Design the air intake that screws into the top of a vacuum pump's gas ballast valve and also forms the seat for its 4 mm check ball. From the top face of the valve body, an M6 × 0.75 thread goes 9 mm down, and the floor under the ball's spring lies at 16.5 mm; the spring gives 0.065 N at its fitted length of 6 mm, stiffens by 0.043 N per mm, and touches the ball 1.4 mm below its centre. The valve should open at about 0.13 bar and pass 0.4 m³/h of damp room air, which a 1 mm hole further on meters, and we build 1,500 pumps a year.

How far the seat reaches into the body sets the spring's length, and with it the opening pressure. So the seat is the faced end of the thread, 7.5 mm below the collar that stops on the body. That leaves 9 mm above the spring's floor: 6 mm of spring and 3 mm of ball.

The ball closes on the edge of a 2.5 mm through hole. It opens at 0.065 N / 4.9 mm² = 0.013 MPa, or 0.13 bar. A thread 1 mm longer would raise that to 0.22 bar. The hole has six times the area of the 1 mm metering hole, so it does not set the flow.

I turn the piece from 10 mm hexagon brass. The hexagon stays as a collar 1.5 mm high for the spanner. A relief 1.5 mm wide lets the thread run out and the collar seat flat, and leaves a 1.2 mm wall. Above the collar are a 5 mm neck and a 7 mm round head.

The part in build123d (millimetres):

```python
"""Ballast jet."""

from math import copysign, cos, radians, sin, sqrt
from build123d import *

Z = Vector(0, 0, 1)


def polar(r, angle, about=(0, 0)):
    return about[0] + r * cos(radians(angle)), about[1] + r * sin(radians(angle))


def level(z, points=((0, 0),)):
    return [(x, y, z) for x, y in points]


M6_FINE = (6, 0.75)
BALLAST_AF = 10
BALLAST_WAY = 2.5
JET_STUD, JET_COLLAR, JET_NECK, JET_HEAD = 7.5, 1.5, (5, 3.5), (7, 6.5)  # neck and head: diameter, top


def rod(d, z0, z1, mode=Mode.ADD):
    with Locations((0, 0, (z0 + z1) / 2)):
        Cylinder(d / 2, abs(z1 - z0), mode=mode)


def hexagon(af, z0, z1, mode=Mode.ADD):
    add(Solid.extrude(Face(Wire.make_polygon(level(z0, [polar(af / sqrt(3), 60 * k) for k in range(6)]))), Z * (z1 - z0)), mode=mode)


def relief(size):
    """Diameter and width of the groove in which a thread runs out."""
    return round(size[0] - 1.5 * size[1], 1), round(4 * size[1]) / 2


def stud(size, shoulder, tip):
    d, w = relief(size)
    rod(d, shoulder, tip)
    with BuildPart() as threaded:
        rod(size[0], shoulder + copysign(w, tip - shoulder), tip)
        chamfer(flat_at(threaded, tip).edges(), (size[0] - d) / 2)
    add(threaded.part)


def flat_at(part, z):
    return part.faces().filter_by(Plane.XY).filter_by_position(Axis.Z, z - 0.01, z + 0.01).sort_by(SortBy.AREA)[-1]


with BuildPart() as p:
    hexagon(BALLAST_AF, 0, JET_COLLAR)
    stud(M6_FINE, 0, -JET_STUD)
    rod(*JET_NECK, JET_COLLAR)
    rod(*JET_HEAD, JET_NECK[1])
    Hole(BALLAST_WAY / 2)

result = p.part
```
